Design the piece that joins a track sprocket to its drive shaft. Measure outward from the shaft's shoulder.

- The shaft ends in a hexagon, 11.92 mm across flats and 10 mm long, with an M6 thread in its end for a screw and washer.
- The sprocket is an aluminium cup with 18 teeth. Its web lies from 0.5 to 4.5 mm and has a 24 mm bore. The cup's hollow side faces inboard and can be reached before fitting. The web's screw holes will follow yours.
- Peak torque is 19.8 N m, in both directions, and the belt pulls sideways with 200 N.
- Two sprockets share a shaft and drive one belt, so their teeth must line up however a fitter puts them together.

It runs in silty water, and sprockets are replaced when worn. 200 a year.

A separate steel hub keeps the hexagon's contact pressure out of the aluminium and stays in use when the sprocket wears out. It is turned from 304, and the 12 mm hexagon is broached through.

A 23.96 mm pilot centres the web. The flange, 46 mm across and 4.5 mm thick, lies on the web's outer face. Four M4 threads in it take screws from inside the cup. On their 35 mm circle each carries 19.8 / (4 × 0.0175) = 283 N at peak torque.

The screws stand on a rectangle, 26.8 × 22.5 mm. On a square, a sprocket could go on a quarter turn out, which is 4.5 teeth, and the pair would fight over the belt. Half a turn is nine whole teeth, and a sixth of a turn on the hexagon is three.

The hub is 10.5 mm long, half a millimetre more than the hexagon, so the end washer clamps the hub and not the shaft.

CAD program (OpenSCAD, mm):

```openscad
// Sprocket hub.

$fn = 96;

EDGE = 0.5;  // lead-in chamfer
SLIP = 0.04;  // play of a pilot, taken off the shaft
SPROCKET_FACE = 45.5;
HUB_D = 46;
HUB_T = 4.5;
HUB_PILOT = 24;
HUB_BOSS = 20;
HUB_L = 10.5;
HUB_PCD = 35;
HUB_SPREAD = 40;  // the screws stand on a rectangle, so that both sprockets of a shaft go on only with their teeth in line
SHAFT_STEP = 41;
SHAFT_HEX = 12;
eps = 0.01;

HUB_SCREWS = [for (i = [-1, 1], k = [-1, 1]) [i * HUB_PCD / 2 * cos(HUB_SPREAD), k * HUB_PCD / 2 * sin(HUB_SPREAD)]];
HUB_FLANGE = SPROCKET_FACE - SHAFT_STEP;
HUB_BACK = [
    [HUB_PILOT - SLIP - 2 * EDGE, 0],
    [HUB_PILOT - SLIP, EDGE],
    [HUB_PILOT - SLIP, HUB_FLANGE],
    [HUB_D, HUB_FLANGE],
    [HUB_D, HUB_FLANGE + HUB_T - EDGE]
];
HUB_FRONT = [
    [HUB_D - 2 * EDGE, HUB_FLANGE + HUB_T],
    [HUB_BOSS, HUB_FLANGE + HUB_T],
    [HUB_BOSS, HUB_L - 0.3],
    [HUB_BOSS - 0.6, HUB_L]
];

// The half section of a round piece, from [diameter, z] points.
module section_of(points) {
    polygon([for (p = points) [p[0] / 2, p[1]]]);
}

module hub() {
    difference() {
        rotate_extrude()
            section_of(concat([[0, 0]], HUB_BACK, HUB_FRONT, [[0, HUB_L]]));

        translate([0, 0, -eps])
            linear_extrude(HUB_L + 2 * eps) {
                circle(r = SHAFT_HEX / 2 / cos(30), $fn = 6);
                for (p = HUB_SCREWS)
                    translate(p)
                        circle(d = 4);
            }
    }
}

hub();
```
